A robot's wrist tilts a head between two cheeks. On one side, this part both drives the head and carries it. The datum is the bolting face in the head; distances run outward.
- Head: 100.07 mm locating bore, 4 mm deep; ten M12 threads on a 76 mm circle, which open into the motor's room behind. The rest of the bolting face is solid.
- Shaft seal, 100 mm bore, at 9 to 19 mm.
- Tapered roller bearing 100 × 140 × 25 at 24 to 49 mm. Its inner ring needs a shoulder on the outside.
- The gear case's floor lies at 47 mm, and its wall 114 mm from the axis.
- Pinion: module 3, 14 teeth, profile shift +0.3, 129 mm away, toothed from 49 to 93 mm.
- Peak torque 2,600 N m, over ±120°.
- Oil must not reach the head.

Gear and trunnion are one piece, so the torque crosses a single bolted joint. The blank is forged 16MnCr5, then turned, drilled, hobbed, case hardened and ground.

The journal is 100.03 mm and 49 mm long. Its end centres in the head, and the same diameter serves seal and bearing. A 116 mm shoulder, 2 mm high, then holds the inner ring and sets the teeth 4 mm above the case's floor.

The 129 mm centres give 72 teeth, with 4 mm from tip to wall. Peak force is 2,600 / 0.108 = 24 kN, hence a 40 mm face.

The ten M12 screws run right through the journal. The joint is laid on sealant against the oil, so I count on a friction of only 0.12: 10 × 70 kN × 0.12 × 38 mm = 3.2 kN m, still above the peak. An 18 mm dish in the outer face takes their heads. Oil can stand in their holes and in the 40 mm bore. The head's solid face shuts the bore, but the threads open into the head, so the screws, class 12.9, go in with thread lock, which also seals the threads.

The model, in build123d:

```python
"""Bend wheel."""

import math
from collections import namedtuple
from build123d import *

LEAD = 0.8
SNUG = 0.03
CLEAR = {3: 3.4, 4: 4.5, 5: 5.5, 6: 6.6, 8: 9, 10: 11, 12: 13.5, 16: 17.5, 20: 22}
SINK = {4: 8, 5: 10, 6: 11, 8: 15, 10: 18, 12: 20, 16: 26, 20: 33}
DRILL_POINT = 140
JIG_POINT = 118
Ring = namedtuple("Ring", "bore outside width")
BEND_BEARING = Ring(100, 140, 25)
Gear = namedtuple("Gear", "module teeth shift")
BEND_WHEEL = Gear(3, 72, -0.3)
BACKLASH = 0.03
WHEEL_WIDE = 40
WHEEL_DISH = 18
BEND_SEAT = 107
TRUNNION_IN = 83
WHEEL_SCREW_SINK = 2
WAYS = {"+X": (1, 0, 0), "-X": (-1, 0, 0), "+Y": (0, 1, 0), "-Y": (0, -1, 0), "+Z": (0, 0, 1), "-Z": (0, 0, -1)}


def face(way, x=0, y=0, z=0):
    """The plane through a point that looks that way."""
    return Plane((x, y, z), x_dir=(0, 1, 0) if "X" in way else (1, 0, 0), z_dir=WAYS[way])


def polar(radius, angle):
    return radius * math.cos(math.radians(angle)), radius * math.sin(math.radians(angle))


def circle_of(diameter, count, start=0):
    return [polar(diameter / 2, start + 360 * k / count) for k in range(count)]


BEND_WHEEL_SCREWS = circle_of(76, 10, 18)


def rounded(points):
    """A polygon; a third number rounds that corner."""
    edges, ends = [], []
    for before, here, after in zip([points[-1], *points], points, [*points[1:], points[0]]):
        c = Vector(*here[:2])
        a, b = (Vector(*before[:2]) - c).normalized(), (Vector(*after[:2]) - c).normalized()
        r, half = here[2] if len(here) > 2 else 0, math.acos(max(-1, a.dot(b))) / 2
        ends.append((c + a * (r / math.tan(half)), c + (a + b).normalized() * (r / math.sin(half) - r), c + b * (r / math.tan(half))) if r else (c, None, c))
    for (start, middle, end), following in zip(ends, [*ends[1:], ends[0]]):
        if middle is not None:
            edges.append(Edge.make_three_point_arc(start, middle, end))
        if (following[0] - end).length > 1e-6:
            edges.append(Edge.make_line(end, following[0]))
    sketch = Face(Wire(edges))
    return sketch if sketch.normal_at().Z > 0 else rounded(points[::-1])


def spun(points, plane=Plane.XY):
    """A section (radius, height) revolved about the plane's normal."""
    return plane.location * Solid.revolve(Plane.XZ * rounded(points), 360, Axis.Z)


def note(piece, kind, **sizes):
    """Enters a machined feature in the piece's feature list, from which its programs are written."""
    piece.features = [*getattr(piece, "features", []), dict(kind=kind, **sizes)]


def finished(piece):
    solid = piece.part
    solid.features = getattr(piece, "features", [])
    return solid


def holes(piece, plane, points, diameter, depth, blind=False, tap=0, ream=False, sink=None, over=0, spare=2, jig=False, lead=0):
    """Drilled holes. tap: the pitch of a thread of that diameter; sink: (diameter, depth) of a counterbore; over: metal above the plane;
    spare: how much deeper the drill goes than the reamer, which in a jig goes as deep; lead: the countersink at the mouth."""
    r, core = diameter / 2, (diameter - tap - 0.2 * ream) / 2
    drilled = depth + blind * (3 * tap + spare * (ream and not jig))
    mouth = [(sink[0] / 2, over), (sink[0] / 2, -sink[1]), (r, -sink[1])] if sink else [(r + lead, 0), (r, -lead)] if lead else [(r, over)]
    section = [(0, over), *mouth, (r, -depth)]
    if drilled > depth:
        section += [(core, -depth), (core, -drilled)]
    tool = spun([*section, (0, -drilled - blind * core / math.tan(math.radians((JIG_POINT if jig else DRILL_POINT) / 2)))])
    add([plane.location * Pos(*point) * tool for point in points], mode=Mode.SUBTRACT)
    note(piece, "holes", plane=plane, points=points, d=diameter, depth=depth, drilled=drilled, blind=blind, tap=tap, ream=ream, sink=sink, over=over, lead=lead)


def passing(piece, plane, points, size, depth, sunk=None, **more):
    """Clearance holes for screws of that size; sunk: the depth of their counterbores."""
    holes(piece, plane, points, CLEAR[size], depth, sink=None if sunk is None else (SINK[size], sunk), **more)


def stepped(steps, start, way, edge):
    """The line (radius, height) along turned steps (diameter, length), with a chamfer on each free corner; way is 1 outside and -1 inside."""
    line, z = [], start
    for k, (d, length) in enumerate(steps):
        r, c = d / 2, []
        for j in (k - 1, k + 1):
            rise = way * (d - steps[j][0]) / 2 if 0 <= j < len(steps) else edge + 1
            c.append(edge if (way > 0 or d > 10) and rise > edge + 0.45 else 0)
        line += [(r - way * c[0], z), (r, z + c[0])] if c[0] else [(r, z)]
        z += length
        line += [(r, z - c[1]), (r - way * c[1], z)] if c[1] else [(r, z)]
    return line


def turned(piece, outside, inside=None, start=0, edge=LEAD):
    """A turned body along z from its steps (diameter, length); inside may be one bore."""
    length = sum(step[1] for step in outside)
    inside = inside if isinstance(inside, list) else [(inside or 0, length)]
    outer, inner = stepped(outside, start, 1, edge), stepped(inside, start, -1, edge)
    revolve(Plane.XZ * rounded(outer + inner[::-1]), Axis.Z)
    note(piece, "turned", outer=outer, inner=inner)


def tip_diameter(gear):
    return gear.module * (gear.teeth + 2 + 2 * gear.shift)


def teeth(piece, gear, start, width):
    """Involute gaps cut into a blank, with a tooth on +x."""
    m, z, shift = gear
    pressure = math.radians(20)
    base, root, tip = m * z / 2 * math.cos(pressure), m * (z / 2 - 1.25 + shift), tip_diameter(gear) / 2 + 0.2

    def flank(r, side):
        roll = math.acos(base / max(r, base))
        half = (m * (math.pi / 2 + 2 * shift * math.tan(pressure)) - BACKLASH) / (m * z) + math.tan(pressure) - pressure - math.tan(roll) + roll
        return Vector(*polar(r, 180 / z + side * (180 / z - math.degrees(half))), start)

    low, edges = max(base, root), []
    for side in (1, -1):
        for span in ((0, 0.12, 0.3), (0.3, 0.65, 1)) if z < 40 else ((0, 0.5, 1),):
            edges.append(Edge.make_three_point_arc(*[flank(low + (tip - low) * f, side) for f in span]))
        if low > root:
            edges.append(Edge.make_line(flank(root, side), flank(low, side)))
    edges += [Edge.make_three_point_arc(flank(r, 1), flank(r, 0), flank(r, -1)) for r in (root, tip)]
    gap = Solid.extrude(Face(Wire(edges)), (0, 0, width))
    with PolarLocations(0, z):
        add(gap, mode=Mode.SUBTRACT)
    note(piece, "teeth", gear=gear, start=start, width=width)


BEND_JOURNAL = BEND_SEAT + BEND_BEARING.width - TRUNNION_IN
BEND_WEB = BEND_JOURNAL + 2 + WHEEL_WIDE - WHEEL_DISH

with BuildPart() as wheel:  # laid on flange sealant
    turned(wheel, [(BEND_BEARING.bore + SNUG, BEND_JOURNAL), (116, 2), (tip_diameter(BEND_WHEEL), WHEEL_WIDE)], [(40, BEND_WEB), (176, WHEEL_DISH)])
    teeth(wheel, BEND_WHEEL, BEND_JOURNAL + 2, WHEEL_WIDE)
    passing(wheel, face("+Z", z=BEND_WEB), BEND_WHEEL_SCREWS, 12, BEND_WEB, sunk=WHEEL_SCREW_SINK)

result = finished(wheel)
```
